A dental furnace lifts its table on a hollow ram, sprung so that it gives way by 27 mm if a finger is caught. Please design the piece inside the ram that carries the spring's lower end. Measure from the axis of the cross pin.

- Cross pin: Ø4 x 40, horizontal, held in the lift carriage and passing through slots in the ram. It must not creep out, but must come out for service.
- Spring: Ø18 outside, Ø14 inside; its lower end sits 94 mm above the pin. It pushes down with 72 N as fitted and 101 N at full give.
- Ram: bore Ø19, up to 175 °C. It slides past this piece and has its own guide bush. An M3 screw through its wall reaches 2.5 mm into the bore; until the ram gives way, the screw's axis is 8.5 mm below the pin's.
- Drive plate: top face 14 mm below the pin when the lift is down, with a Ø8 hole on the axis. Through it a rod holds this piece up against the spring while the pin goes in, and a key can reach it.

The lift motor raises this piece at every firing. 400 a year, one per furnace.

The spring's seat has to stand 94 mm above the pin, so this is a plain column: Ø18.5 x 100, with the pin hole 6 mm above its foot. The foot then stays 8 mm clear of the drive plate, but only 8.5 - 1.5 - 6 = 1 mm above the M3 screw in the ram, so it can't be made longer. When the ram gives way, the screw moves down and away from it.

Ø18.5 leaves 0.25 mm a side in the ram. The ram has its own bush, and a close fit here would be a second guide that fights it.

It is turned from 6061 bar and anodised. The load is small: the pin bears on 14.5 mm of the bore, so 101/(4 × 14.5) = 1.7 MPa. In aluminium it weighs about 72 g; steel would add about 140 g to what the motor lifts.

An M4 thread runs up from the foot into the reamed Ø4 pin hole. A set screw in it locks the pin, and the key comes up through the drive plate's Ø8 hole. The flat foot round the thread takes the assembly rod. Both ends are chamfered 0.5 mm; the upper one leads it into the ram.

CAD program (CadQuery, mm):

```python
"""Piston. Pinned to the carriage through the ram's slots, it stands free in the ram's bore and carries the spring.
z = 0 is its foot, 6 mm below the cross pin's axis; CROSS_PIN_Z and PISTON_Z are heights above the bench, with the lift down."""

import cadquery as cq

PITCH = {3: 0.5, 4: 0.7, 5: 0.8, 6: 1.0}
LEAD_IN = 0.5
CROSS_PIN_D = 4
CROSS_PIN_Z = 48
PISTON_D = 18.5
PISTON_L = 100
PISTON_Z = 42
PISTON_THREAD = 10


def blind_thread(size, depth):
    """A threaded hole up from the origin, with its tap drill running on two pitches deeper."""
    thread = cq.Workplane("XY").circle(size / 2).extrude(depth)
    drill = cq.Workplane("XY").circle((size - PITCH[size]) / 2).extrude(depth + 2 * PITCH[size])
    return thread.union(drill)


cross_pin = (
    cq.Workplane("XZ", origin=(0, PISTON_D / 2, CROSS_PIN_Z - PISTON_Z))
    .circle(CROSS_PIN_D / 2)
    .extrude(PISTON_D)
)

piston = (
    cq.Workplane("XY")
    .circle(PISTON_D / 2)
    .extrude(PISTON_L)
    .faces("<Z or >Z")
    .edges()
    .chamfer(LEAD_IN)
    .cut(blind_thread(4, PISTON_THREAD))
    .cut(cross_pin)
)

result = piston
```
